This is the base housing of an electric donut baker, under a 200 °C plate and round mains wiring. Datum: centre of the plate's baking face, z up, hinge toward +x; mm.

- Plate: four M4 screws from below, radius 93.5, at 60, 120, 240 and 300°; its bosses end at z −23. Its downturned lip, inner radius 104 with a flat at x 90, ends at z −4.3.
- Hinge axis: x 100, z 7; the pins rise with the lid by up to 2.5. Pin heads, 8 across, end at y ±22.9 and must not back out inward. The pins and the plate's forks reach out to y ±40.4, back to x 105.4 and down to z −4.3. Keep fingers off; the lid's cheeks pass 90 apart.
- The open lid rests, with up to 60 N, on the plane through (x 113, z −10.6) and (115.5, −32).
- Lead grommet: 11 hole, 3 wall, at (101.5, −11).
- Bottom cover: 74.6 × 94.8 × 3, from x 46.3, outer face z −50; ST2.9 screws at (53, ±30), (116.5, ±22).
- Cord: 6.2, through the −y side at x 90, z −42.5.
- Front feet: 6 holes, 3 wall, at (−66, ±58).
- Spills stay out of the wiring.
- 100,000 a year.

Heat at the plate's bosses rules out ordinary thermoplastics, so the shell is heat-resistant phenolic, compression moulded with 3 mm walls and openings formed along the pull.

A kerb 1.9 mm high stands inside the plate's lip and overlaps it by 1.2 mm, so spills drip off outside. A wall separates the wiring from the hinge deck, and the grommet sits in a collar raised 2 mm above that deck.

On the deck a 3 mm guard rises to z 11, behind and beside the hinge. Two ribs stand about 0.7 mm behind the pin heads and trap them once the shell is on. The block's rear face is the lid's stop.

Four wells rise to the plate's bosses at z −23. The M4 heads bear 3 mm below that, in bores that narrow from 11.2 to 9 mm for an 8 mm head. Thirteen radial slots, 22 × 3 mm, ventilate the floor. The cover lies in a recess with 0.3 mm of play and a small pocket for its gate mark.

CAD program (CadQuery, mm):

```python
"""Lower shell."""

from math import cos, radians, sin, tan
import cadquery as cq

WALL = 3
DRAFT = 2
GAP, LOWER_GAP, FLANGE_R, FLANGE_T, FLANGE_RISE = 2, 5, 109, 2.5, 5.5
DRUM_R = 104
SHOULDER_R = 95.5
BEVEL_H = 11
BLOCK_W, DECK_Z, DECK_X, SLOPE_X, HEEL_Z, HEEL_X = 99, -10.6, 113, 115.5, -32, 123
HINGE_X = 100
GUARD_X, GUARD_W, GUARD_Z = 112.3, 87.6, 11  # the wall on the deck that keeps fingers off the hot hinge
FLOOR_Z = -50
VENTS = 13
VENT_R = 52
COVER_X, HATCH_X, COVER_LIP = 46, 60, 1.8  # front edges of the wiring cover and of the opening over it
COVER_GATE_W, GATE_RELIEF = 6, 0.6  # the cover's gate, and the pocket in the shell that takes its vestige
COVER_SCREWS = [(x, side * y) for x, y in ((53, 30), (116.5, 22)) for side in (1, -1)]
FRONT_FEET = [(-66, 58), (-66, -58)]
FOOT_HOLE = 6
CORD_D, CORD_X, CORD_Z = 6.2, 90, -42.5
SLEEVE_X = 101.5
SLEEVE_Y = 11
GROMMET_HOLE = 11
GROMMET_D = 15
GROMMET_BARB = 12.6
GROMMET_LIP = 2
PLATE_R = 100
LOWER_FLAT = 86
PLATE_T = 2.5
KERB = 3.2
KERB_PLAY = 0.6
BOSS_R = 93.5
BOSS_ANGLES = (60, 120, 240, 300)
BOSS_H = 23
LUG_Y = 32
LUG_W = 6.5
FORK_W = 4
FORK_Y = (LUG_W + FORK_W) / 2 + 0.3
PIN_Y = LUG_Y - FORK_Y - FORK_W / 2 - 0.1
PIN_HEAD_H = 1.5
SLOPE = tan(radians(DRAFT))


def polar(r, angle):
    return r * cos(radians(angle)), r * sin(radians(angle))


BOSSES = [polar(BOSS_R, angle) for angle in BOSS_ANGLES]


def level(z):
    return cq.Workplane("XY", origin=(0, 0, z))


def cones(points, z, r1, r2, height):
    """Upright cones that stand on z."""
    cone = cq.Solid.makeCone(r1, r2, height)
    return level(z).pushPoints(points).eachpoint(lambda loc: cone.moved(loc), True)


def wall_plane(x, z, lean):
    """A face across the baker through x and z, which leans back by so many degrees."""
    normal = (cos(radians(lean)), 0, -sin(radians(lean)))
    return cq.Plane(origin=(x, 0, z), xDir=(0, 1, 0), normal=normal)


def bowl(inset=0):
    """The round body of the shell from the split downward: flange, wall and bevel. With inset, the room inside it."""
    height, gap = -FLOOR_Z, GAP if inset else LOWER_GAP
    foot = (DRUM_R - inset, -gap - FLANGE_RISE)
    knee = (DRUM_R - inset - (height - BEVEL_H) * SLOPE, -(height - BEVEL_H - 0.3 * inset))
    shoulder = (SHOULDER_R - 0.6 * inset, inset - height)
    if inset:
        flange = [(foot[0] + FLANGE_RISE * SLOPE, -gap)]
    else:
        flange = [(FLANGE_R - 0.1, -gap - FLANGE_T), (FLANGE_R, -gap)]
    corners = cq.selectors.BoxSelector((1, FLOOR_Z - 1, -1), (FLANGE_R, -(gap + 1 + inset * 4), 1))
    profile = (
        cq.Sketch()
        .polygon([(0, -gap), (0, shoulder[1]), shoulder, knee, foot, *flange, (0, -gap)])
        .vertices(corners)
        .fillet(1.2)
        .reset()
    )
    return cq.Workplane("XZ").placeSketch(profile).revolve(360, (0, 0, 0), (0, 1, 0))


def bowl_room():
    """Its flat leaves a wall that shuts the wiring off from the deck."""
    front = cq.Workplane(wall_plane(LOWER_FLAT + 1.2, -GAP, DRAFT)).rect(400, 400).extrude(-300)
    return bowl(WALL).intersect(front)


def rounded_plan(front_x, length, width, r):
    return (
        cq.Sketch()
        .push([(front_x + length / 2, 0)])
        .rect(length, width)
        .reset()
        .vertices()
        .fillet(r)
        .reset()
    )


def block_plan(front_x, inset=0):
    return rounded_plan(front_x, HEEL_X - inset - front_x, BLOCK_W - 2 * inset, 7 - inset)


def block_side(inset=0):
    """The hinge block seen from the side: deck, slope and heel."""
    top, heel, x = DECK_Z - inset, HEEL_Z - inset, DECK_X - inset
    return (
        cq.Workplane("XZ")
        .polyline([(0, top), (x, top), (SLOPE_X - inset, heel), (200, heel), (200, -100), (0, -100)])
        .close()
        .extrude(200, both=True)
    )


def hinge_gap():
    """The flange is left out across the hinge block."""
    top = (BLOCK_W + 2.4) / 2
    bottom = top - 20 / tan(radians(88.5))
    rear = cq.Workplane(wall_plane(LOWER_FLAT + KERB + 0.3, -LOWER_GAP, -DRAFT)).rect(400, 400).extrude(300)
    return (
        cq.Workplane("YZ", origin=(HATCH_X, 0, DECK_Z))
        .polyline([(-bottom, 0), (bottom, 0), (top, 20), (-top, 20)])
        .close()
        .extrude(100)
        .edges("|X and <Z")
        .fillet(2)
        .intersect(rear)
    )


floor, seat = FLOOR_Z + WALL, -BOSS_H

block = level(FLOOR_Z).placeSketch(block_plan(HATCH_X - 10)).extrude(-FLOOR_Z, taper=-1).intersect(block_side())

# the wiring bay, open below
bay = level(floor).placeSketch(block_plan(HATCH_X, WALL)).extrude(-floor, taper=0.6).intersect(block_side(WALL))

# a wall with two ends, and two ribs that trap the hinge pins
rib_l = GUARD_X - HINGE_X + 4
rib_ys = ((GUARD_W - WALL) / 2, PIN_Y - PIN_HEAD_H - 0.4 - WALL / 2)
guard_plan = (
    cq.Sketch()
    .push([(GUARD_X - WALL / 2, 0)])
    .rect(WALL, GUARD_W)
    .reset()
    .push([(GUARD_X - rib_l / 2, side * y) for y in rib_ys for side in (1, -1)])
    .rect(rib_l, WALL)
    .reset()
    .clean()
)
guard = (
    level(DECK_Z)
    .placeSketch(guard_plan)
    .extrude(GUARD_Z - DECK_Z, taper=1)
    .faces(">Z")
    .edges()
    .chamfer(0.6)
)

# for the plate's screws
wells = (
    level(FLOOR_Z)
    .polarArray(BOSS_R + 5, 60, 60, 2)
    .slot2D(10 + 16, 16)
    .polarArray(BOSS_R + 5, 240, 60, 2)
    .slot2D(10 + 16, 16)
    .extrude(seat - FLOOR_Z, taper=2.5)
    .intersect(bowl(WALL / 2))
)

# Round, with a flat toward the hinge
kerb_r, kerb_x = PLATE_R + KERB, LOWER_FLAT + KERB
kerb_y = (kerb_r**2 - kerb_x**2) ** 0.5
kerb = (
    level(-LOWER_GAP)
    .moveTo(kerb_x, kerb_y)
    .threePointArc((-kerb_r, 0), (kerb_x, -kerb_y))
    .close()
    .extrude(LOWER_GAP - PLATE_T - KERB_PLAY, taper=DRAFT)
)

shell = bowl().union(block).union(kerb).cut(bowl_room()).cut(hinge_gap()).union(guard).union(wells)

# Seat of the wiring cover, its screw bosses and the notch for the cord
cover_seat = (
    level(floor - 1)
    .placeSketch(rounded_plan(COVER_X - WALL, CORD_X - COVER_X, BLOCK_W - 0.2, 4))
    .extrude(WALL + 1, taper=DRAFT)
)
cover_plan = (
    block_plan(COVER_X, COVER_LIP)
    .push([(COVER_X, 0)])  # the pocket for the vestige of the cover's gate
    .rect(2 * GATE_RELIEF, COVER_GATE_W + 4)
    .reset()
    .clean()
    .vertices("<X")
    .fillet(0.5)
    .reset()
)
cover_recess = level(FLOOR_Z).placeSketch(cover_plan).extrude(WALL, taper=1)
notch_h = CORD_Z - FLOOR_Z + CORD_D / 2 + 0.3
notch_foot = (CORD_D + 1.6) / 2
notch_top = notch_foot - notch_h / tan(radians(87))
notch = (
    cq.Workplane("XZ", origin=(CORD_X, -BLOCK_W / 2, FLOOR_Z))
    .polyline([(-notch_foot, 0), (notch_foot, 0), (notch_top, notch_h), (-notch_top, notch_h)])
    .close()
    .extrude(4.5, both=True)
    .edges("|Y and >Z")
    .fillet(3)
)
shell = (
    shell.union(cover_seat)
    .cut(bay)
    .cut(cover_recess)
    .union(cones(COVER_SCREWS[:2], floor, 3.9, 3.4, 13))
    .union(cones(COVER_SCREWS[2:], floor, 4, 4.3, HEEL_Z - floor - 1))
    .cut(cones(COVER_SCREWS, floor, 1.25, 1.15, 11))
    .cut(notch)
)

# The grommet of the leads sits in a raised collar
sleeve = [(SLEEVE_X, -SLEEVE_Y)]
shell = (
    shell.union(cones(sleeve, DECK_Z, GROMMET_D / 2 + 2.8, GROMMET_D / 2 + 2.5, GROMMET_LIP))
    .cut(cones(sleeve, DECK_Z - WALL, GROMMET_BARB / 2 + 0.5, GROMMET_BARB / 2 + 0.3, GROMMET_LIP))
    .cut(level(DECK_Z - WALL).pushPoints(sleeve).circle(GROMMET_HOLE / 2).extrude(GROMMET_LIP + WALL))
)

# The wells' bores, vents and holes for the front feet
vents = (
    level(FLOOR_Z)
    .polarArray(VENT_R, 90, 180, VENTS)
    .slot2D(22, 3)
    .pushPoints(FRONT_FEET)
    .circle(FOOT_HOLE / 2)
    .extrude(WALL)
)
shell = (
    shell.cut(cones(BOSSES, FLOOR_Z, 5.6, 4.5, seat - FLOOR_Z - WALL))
    .cut(level(FLOOR_Z).pushPoints(BOSSES).circle(2.25).extrude(seat - FLOOR_Z))
    .cut(vents)
)

result = shell
```
